- Job: holds the stop switch of a small walking robot upright on its top deck, where a hand finds it quickly.
- Switch: snap-in rocker with a 21 × 15 mm rim, for a cut-out of about 19.2 × 13 mm. Its body and tabs reach 20 mm below the rim, and its rocker stands 5 mm above the panel.
- Deck: 5 mm fibreboard. Four M2.5 screws at ±12 mm across and ±9 mm along, from the stand's centre. The two leads drop through a 9 mm hole, 3.5 mm along from that centre.
- Beside it lies a battery pack 29 mm high; switch and stand must be no higher.
- A fuse holder is tied against one end.
- Load: a hurried push of about 50 N, straight down.
- Indoors, dry. One a year.

The switch needs 20 mm under its rim, and nothing may be higher than 29 mm. A 24 mm high box leaves 4 mm for the leads to turn into the deck hole, and the rocker's tip ends at 29 mm, level with the pack.

For a single piece I sinter it in PA12: a hollow box with a thin snap-in top and a foot comes out in one go, without a mould.

- The box is 17.4 × 26 mm outside, open below, with 2 mm walls. The top is also 2 mm, thin enough for the switch's snap wedges to catch under it.
- The cut-out is 19.4 × 13 mm.
- The foot is 31 mm wide and 2.5 mm thick. It carries the four 2.7 mm holes outside the box, so a screwdriver reaches them from above.
- The push goes straight down the walls into the deck.
- The flat end wall gives the fuse holder a face to be tied to.

The model, in FreeCAD:

```python
"""Switch stand. A box on a foot with a screw at each corner; the switch lies along y, and its leads leave through the deck."""

import FreeCAD as App
import Part
from FreeCAD import Vector

clear = {2: 2.2, 2.5: 2.7, 3: 3.2, 4: 4.5, 5: 5.5}
switch_cut = (19.4, 13)
stand_size = (17.4, 26, 24)
stand_wall = 2
stand_foot = (31, 2.5)
stand_screws = [(x, y) for x in (-12, 12) for y in (-9, 9)]


def centred_box(x, y, z):
    return Part.makeBox(x, y, z, Vector(-x / 2, -y / 2, 0))


def rounded_box(x, y, z, radius):
    box = centred_box(x, y, z)
    return box.makeFillet(radius, [e for e in box.Edges if e.BoundBox.ZLength > z / 2])


width, length, height = stand_size
foot = rounded_box(stand_foot[0], length, stand_foot[1], stand_wall)
stand = foot.fuse(rounded_box(width, length, height, stand_wall)).removeSplitter()
stand = stand.cut(centred_box(width - 2 * stand_wall, length - 2 * stand_wall, height - stand_wall))
stand = stand.cut(centred_box(switch_cut[1], switch_cut[0], height))
for x, y in stand_screws:
    stand = stand.cut(Part.makeCylinder(clear[2.5] / 2, height, Vector(x, y, 0)))

result = stand.removeSplitter()
Part.show(result)
```
